This pipe takes the exhaust of a 347 kW diesel out of its silencer and into the open, through the end of a roof hood. Distances count from the outer face of the silencer's outlet end.

- It is held in two 152.4 mm holes: one in the outlet end, one in an inner baffle 820 mm behind.
- It draws gas from the chamber beyond that baffle. The chamber ends 1,147 mm behind the datum.
- The hood's end panel stands 218 mm in front, with a 172 mm hole. The hood's top reaches to 268 mm.
- All gas must leave in front of the panel.
- About 1.1 m³/s passes at 480 °C, with little back pressure.
- Rain falls on the outlet while the engine stands idle, often for weeks.
- One to a set, 400 sets a year.

Rain settles the outer end. I saw it at 30° so that the top overhangs: the upper edge reaches 346 mm from the silencer and the lower one 258 mm. Rain that falls straight down can't enter, and the lower edge still lies 40 mm in front of the hood's panel.

The inner end is cut square, 180 mm beyond the baffle. That is near the middle of the chamber, where its first lengthwise resonance has little pressure to pass on.

The pipe is standard 6 inch tube, 152.4 mm with a 2 mm wall. Holes of 152.4 mm leave it no play, and tube as it comes can be half a millimetre or more over size, so it may not go in. I have therefore asked the designer of the silencer's outlet end and baffle to open both holes to 154 mm; the welds close the 0.8 mm all round. Its bore of 148.4 mm carries the gas at 1.1 / 0.0173 = 64 m/s. The hood's hole leaves 10 mm round the hot metal.

With 1,302 mm of length on the axis, mild steel needs only two saw cuts, welding in and heat-resistant paint.

The part in OpenSCAD (millimetres):

```openscad
// Tail pipe. Its origin is the middle of its inner end, 1,000 mm behind the
// outer face of the silencer's outlet end; x runs toward the outlet and z up.

$fn = 192;

PIPE_T = 2;
TAIL_L = 1302;
TAIL_MITRE = 30;
TUBE_D = 152.4;
TUBE_BORE = TUBE_D - 2 * PIPE_T;

// A washer, ring or straight length of tube.
module make_sleeve(inside, outside, length) {
    linear_extrude(length)
        difference() {
            circle(d = outside);
            circle(d = inside);
        }
}

difference() {
    rotate([0, 90, 0])
        make_sleeve(TUBE_BORE, TUBE_D, TAIL_L + TUBE_D);

    // mitred to shed rain
    translate([TAIL_L, 0, 0])
        rotate([0, TAIL_MITRE, 0])
            translate([0, -TUBE_D, -TUBE_D])
                cube(2 * TUBE_D);
}
```
